Four power modules, 65 kg together, slide into a rack on a shelf. The rack's housing is made of two parts; design one part that serves for both. Datum: shelf top, the bank's centre plane, and the modules' terminal end, from which x runs toward the air filter.

- Modules: 459 long, 360 wide, 85 high, their undersides at 22, 114, 206 and 298, on rails that this part carries inside.
- Each is held by an M5 screw per side at x 435, 40 above its underside, in a boss that stands 4 mm out from the module's side.
- Shelf threads M5 at x 33 and 497, 200 from the centre plane.
- A brace takes two M5 screws from above at x 36 and 216, 162 from the centre plane, on one side only.
- The filter's inner face is at x 536. Modules must draw air from there alone.
- Braking at 0.8 g pushes the modules sideways with 510 N.
- 400 parts a year.

Split down the middle, the housing becomes two equal half-arches. Each is a foot, a side and half a roof, folded from 2 mm galvanised steel and welded to its twin along the top. Two bends make it, and the tunnel stays open at both ends for the modules.

The inside is 369 wide and 388 high, which leaves 4.5 mm beside the modules and 5 above the top one. The screw bosses take 4 of those 4.5 mm; an inside of 368 would leave them no play to slide. The screws then draw each side in by 0.5 mm. The length is 530, so it ends 6 mm from the filter and serves as the air duct too.

Left open, about 210 cm2 round the modules, the 6 mm at the filter and the unused roof hole at x 494 would let the fans draw warm air back from the cabinet. So self-adhesive EPDM foam strips 10 mm wide, stuck to the modules' fan end ahead of the bosses and rails, close the gaps round them (4.5 mm beside, 5 above, 7 between and 22 below); those above, between and below run out to the housing's sides. A push-on edge seal with a soft bulb 12 mm high closes the joint to the filter along the housing's end. It goes on after the modules, whose bosses need the room. A rubber plug shuts the roof hole, which is 6.4 mm wide. The shelf's designer is asked for a foam strip 12 mm thick and 400 long on the shelf's edge toward the filter; the ends of the edge seal run down onto it. The model shows the folded sheet alone and still lacks the foam strips, the edge seal and the plug.

Turned end for end, the part must still fit. The side therefore has module holes at both ends, 170 from its middle, and uses one row of four. The foot's holes lie evenly at ±232. The two roof holes for the brace's nuts are in both halves but used in one.

The foot is 26 wide outside the side wall. The brace at the top keeps the sides from racking when the robot brakes.

CAD program (CadQuery, mm):

```python
"""Converter cage. One of two like halves, which are welded along the top. It ends 6 short of the filter, where an edge seal closes the joint, and is the modules' air duct.
x = 0 is the middle of its length, 265 from the modules' terminal end; CONVERTER_X, CONVERTER_Y and TIE_SCREWS are measured in the whole machine."""

import cadquery as cq

SIDES = (1, -1)
SHEET = 2
CONVERTER_X = -126
CONVERTER_Y = 430
CONVERTER_PITCH = 92
CAGE_L = 530
CAGE_H = 390
CAGE_HALF = 184
CAGE_PLAY = 0.5  # beside each screw boss, so that the modules slide
CAGE_LIP = 26
CAGE_SCREW_X = (33, 497)
EAR_X = 435
TIE_SCREWS = [(s * 90, 592) for s in SIDES]
CONVERTER_UP = [22 + k * CONVERTER_PITCH for k in range(4)]

CLINCH = {3: (4.2, 6.3, 1.5), 4: (5.4, 7.9, 2), 5: (6.4, 8.7, 2), 6: (8.7, 11, 4)}  # hole, body, height

w = CAGE_HALF + CAGE_PLAY + SHEET
r = SHEET  # inside radius of the bends
R = r + SHEET

cage = (
    cq.Workplane("YZ")
    .moveTo(w + CAGE_LIP, SHEET)
    .lineTo(w + r, SHEET)
    .tangentArcPoint((-r, r))
    .lineTo(w, CAGE_H - R)
    .tangentArcPoint((-R, R))
    .lineTo(0, CAGE_H)
    .lineTo(0, CAGE_H - SHEET)
    .lineTo(w - R, CAGE_H - SHEET)
    .tangentArcPoint((r, -r))
    .lineTo(w - SHEET, R)
    .tangentArcPoint((R, -R))
    .lineTo(w + CAGE_LIP, 0)
    .close()
    .extrude(CAGE_L / 2, both=True)
)

lip_holes = (
    cq.Workplane("XY")
    .pushPoints([(x - CAGE_L / 2, CAGE_HALF + 16) for x in CAGE_SCREW_X])
    .circle(6.6 / 2)
    .extrude(SHEET)
)
ear_holes = (
    cq.Workplane("XZ")
    .pushPoints([(s * (EAR_X - CAGE_L / 2), z + 40) for s in SIDES for z in CONVERTER_UP])
    .circle(6.6 / 2)
    .extrude(-w)
)
tie_holes = (
    cq.Workplane("XY")
    .workplane(offset=CAGE_H - SHEET)
    .pushPoints([(x - CONVERTER_X - CAGE_L / 2, y - CONVERTER_Y) for x, y in TIE_SCREWS])
    .circle(CLINCH[5][0] / 2)
    .extrude(SHEET)
)

result = cage.cut(lip_holes).cut(ear_holes).cut(tie_holes)
```
